Inside the right edge of an oven's sheet steel door, something must carry two springs' thrust to the latch. Each spring pushes forward with 33 N while the latch's strike holds the edge back. Datum: the inside corner of front sheet and right edge, at mid-height.

Two press-in spring posts need 7.1 mm holes, 17.8 mm from the edge and 150 mm above and below. Through the door's edge come M4 screws: the strike's at ±12 mm, 13.8 mm deep, and two more at ±76 mm, 8.8 mm deep. The handle's screw heads, 8 mm wide, sit on the front sheet 17.8 mm from the edge at ±38 mm.

The door is 335.6 mm high inside and its edge 18.8 mm deep; the window starts 54 mm from the edge. The glass's retainers hang 3.3 mm behind the front sheet and need 1 mm of outward travel. One per door, 800 a year.

The springs push at the ends and the strike holds in the middle, so this is a beam loaded with 33 N × 138 mm = 4.6 N m. An angle bent from 2 mm mild steel suits it: one leg, 30 mm wide, lies on the front sheet and takes the posts; the other, 18.8 mm deep, lies on the door's edge and takes the screws. At the strike's holes, its weakest loaded section, it sees about 42 MPa. The ends bend by about 0.05 mm, so both springs press alike.

The 2 mm front leg leaves the retainers 1.3 mm of travel and is also their stop.

The edge leg has 5 mm holes for M4 weld nuts, as nobody can hold a nut in there. Two 10 mm holes let the handle's screw heads through to the front sheet. The length of 318 mm reaches past both posts and leaves the door's corners free.

The model, in build123d:

```python
"""Door rail. Leads the force of the right springs into the strike"""

from build123d import *

UP = (0, 0, 1)
BACK = (0, 1, 0)
RIGHT = (1, 0, 0)
SIDES = (-1, 1)
SHEET = 1.2
BEND_R = 1.5
WELD_NUT_HOLE = 5
DOOR, DOOR_DEPTH, DOOR_Y = 338, 20, -16
DOOR_INSIDE = DOOR / 2 - SHEET
EDGE_SCREW_Y = -6
EDGE_SCREWS = {-1: (0,), 1: (-76, 76)}  # one on the left edge, two on the right
POST_AT = 150
POST_D = 7.1
RAIL_T, RAIL_W, RAIL_H, RAIL_L, HANDLE_ACCESS = 2, 30, DOOR_DEPTH - SHEET, 318, 10
RAIL_Y = DOOR_Y + SHEET
HANDLE_X = 150
HANDLE_SCREW = 38
STRIKE_Y = -1
STRIKE_AT = 12


def across(axis, offset):
    """The sketch plane square to an axis; its coordinates are the other two, in the order x, y, z."""
    return {"x": Plane.YZ.offset(offset), "y": Plane.XZ.offset(-offset), "z": Plane.XY.offset(offset)}[axis]


def outline(plane, points):
    """A polygon of (u, v) corners; a third number rounds that corner."""
    with BuildSketch(plane) as sketch:
        Polygon(*[p[:2] for p in points], align=None)
        for u, v, radius in (p for p in points if len(p) == 3):
            fillet(sketch.vertices().sort_by_distance((u, v, 0))[0], radius)
    return sketch.sketch


def bent(path, thickness, radius=BEND_R):
    """The section of a sheet with square bends: path is one face, and the metal lies to its left."""
    ways = [(Vector(b) - Vector(a)).normalized() for a, b in zip(path, path[1:])]
    lefts = [Vector(-w.Y, w.X) * thickness for w in ways]
    near, far = [path[0]], [tuple(Vector(path[0]) + lefts[0])[:2]]
    for k, corner in enumerate(path[1:-1]):
        radii = (radius + thickness, radius) if ways[k].cross(ways[k + 1]).Z > 0 else (radius, radius + thickness)
        near.append((*corner, radii[0]))
        far.append((*tuple(Vector(corner) + lefts[k] + lefts[k + 1])[:2], radii[1]))
    return near + [path[-1], tuple(Vector(path[-1]) + lefts[-1])[:2]] + far[::-1]


def prism(axis, points, start, end, mode=Mode.ADD):
    extrude(outline(across(axis, start), points), end - start, dir={"x": RIGHT, "y": BACK, "z": UP}[axis], mode=mode)


def rounds(axis, d, centres, start, end, mode=Mode.ADD):
    with BuildSketch(across(axis, start)) as sketch:
        with Locations(*centres):
            Circle(d / 2)
    extrude(sketch.sketch, end - start, dir={"x": RIGHT, "y": BACK, "z": UP}[axis], mode=mode)


def holes(axis, d, centres, start, end):
    rounds(axis, d, centres, start, end, Mode.SUBTRACT)


def rail_angle(side):
    """An angle inside an edge of the door, with two spring posts, and a weld nut behind each screw."""
    prism("z", bent([(-RAIL_W, 0), (0, 0), (0, RAIL_H)], RAIL_T, RAIL_T), -RAIL_L / 2, RAIL_L / 2)
    holes("y", POST_D, [(POST_AT - DOOR_INSIDE, s * POST_AT) for s in SIDES], 0, RAIL_T)
    holes("x", WELD_NUT_HOLE, [(EDGE_SCREW_Y - RAIL_Y, v) for v in EDGE_SCREWS[side]], -RAIL_T, 0)


with BuildPart() as part:
    rail_angle(1)
    holes("y", HANDLE_ACCESS, [(HANDLE_X - DOOR_INSIDE, s * HANDLE_SCREW) for s in SIDES], 0, RAIL_T)
    holes("x", WELD_NUT_HOLE, [(STRIKE_Y - RAIL_Y, s * STRIKE_AT) for s in SIDES], -RAIL_T, 0)

result = part.part
```
